- Closes the outer end of a sweeper's suction head against the floor and covers the small wheel that carries it there.
- Datum: the floor, and the middle of the head's end face.
- End face: flat, coated aluminium, 74 mm wide, top at 54 mm. Its underside is 3 mm above the floor in the middle and rises by 30° each way, to about 22 mm at the corners.
- Wheel: 40 mm across, axle in the middle at 20 mm height, in a round recess of 43 mm that is open to this face. The wheel ends 0.5 mm inside the face.
- The head rides over floor joints and small steps, and litter hits this end.
- Leaks here cost suction; hard contact with the floor costs wear.
- Grit, dust and some oil.
- 200 a year.

Something has to fill the two open corners under the ramps, yet bend when a step comes. That calls for rubber: 1.5 mm NBR, which stands grit and oil. It is glued to the flat upper part of the end face.

The sheet covers the full 74 mm width and reaches from 54 mm down to 1 mm above the floor. Its lower part is cut into three. A leg hangs at each corner, where the ramp leaves the highest gap; it is 13 mm wide at its root and 22 mm at its foot. Between them a round lobe of 19 mm radius covers the wheel but for its rim, and ends 2 mm above the floor.

The slits between lobe and legs are 2 mm wide, more than the rubber is thick, so each piece folds on its own when it meets an obstacle. They end in rounds of 2.5 mm radius, where a sharp corner would start a tear. A laser cuts this from sheet without a die.

Straight legs, 13 mm wide all the way down, leak too much. Beside the round lobe each gap then widens to 24 mm at the floor, and the ramp stands 14 mm high at the leg: 24 x 14 / 2, or about 170 of some 400 mm² on each side, stays open. So the inner edge of each leg follows the lobe at a distance of 2 mm until it is 15 mm from the middle, and drops straight from there to 1 mm above the floor. Any nearer, the leg would run out in a thin point that the suction can draw under the wheel; at 15 mm the tread is already almost 7 mm above the floor. The ramp is 9 mm high there, which leaves 15 x 9 / 2, or about 70 mm² a side, open beside the leg, and another 22 mm² in the 1 mm under its foot.

The model, in build123d:

```python
"""End skirt. Glued on the head's end face; x runs along the face, and y up from the floor. Its lobe covers the wheel, and its two legs follow the lobe and close the corners under the ramps."""

import math
from build123d import *

CUT = Mode.SUBTRACT
SIDES = (-1, 1)
HEAD_W = 74
HEAD_TOP = 54
END_LEG = 13  # a leg's width at its root
END_SLIT = 2  # between lobe and leg
END_TOE = 15  # from the middle to a leg's foot
END_LOBE_R = 19
LIP_T = 1.5
LIP_Z = (1, 48)


def rounded(points, radii, plane=Plane.XY):
    """A polygon with a radius at each corner."""
    radii = radii if isinstance(radii, (tuple, list)) else [radii] * len(points)
    corners, edges = [], []
    for k, r in enumerate(radii):
        before, here, after = (Vector(*points[(k + n) % len(points)]) for n in (-1, 0, 1))
        a, b = (before - here).normalized(), (after - here).normalized()
        half = math.radians(a.get_angle(b)) / 2
        run = r / math.tan(half)
        corners.append((here + a * run, here + (a + b).normalized() * (r / math.sin(half) - r), here + b * run))
    for (start, middle, end), following in zip(corners, corners[1:] + corners[:1]):
        if (end - start).length > 1e-6:
            edges.append(Edge.make_three_point_arc(start, middle, end))
        if (following[0] - end).length > 1e-6:
            edges.append(Edge.make_line(end, following[0]))
    face = Face(Wire(edges))
    return plane * (face if face.normal_at().Z > 0 else -face)


def both_sides(half):
    return half + [(-x, y) for x, y in reversed(half)]


half, leg, middle = HEAD_W / 2, HEAD_W / 2 - END_LEG, END_LOBE_R + 2 * LIP_Z[0]
gap = (leg - END_LOBE_R) / 2
with BuildPart() as skirt:
    extrude(rounded(both_sides([(half, LIP_Z[0]), (half, HEAD_TOP)]), (1, 3, 3, 1)), LIP_T)
    with BuildSketch():
        with Locations((0, middle)):
            Circle(END_LOBE_R + END_SLIT)
        with Locations((0, 2 * middle)):  # only the lower half of the lobe is cut free
            Rectangle(2 * leg, 2 * middle, mode=CUT)
        Rectangle(2 * END_TOE, 2 * middle)
        with Locations(*[(side * (END_LOBE_R + gap), middle) for side in SIDES]):
            Circle(gap)
        with Locations((0, middle)):
            Circle(END_LOBE_R, mode=CUT)
    extrude(amount=LIP_T, mode=CUT)

result = skirt.part
```
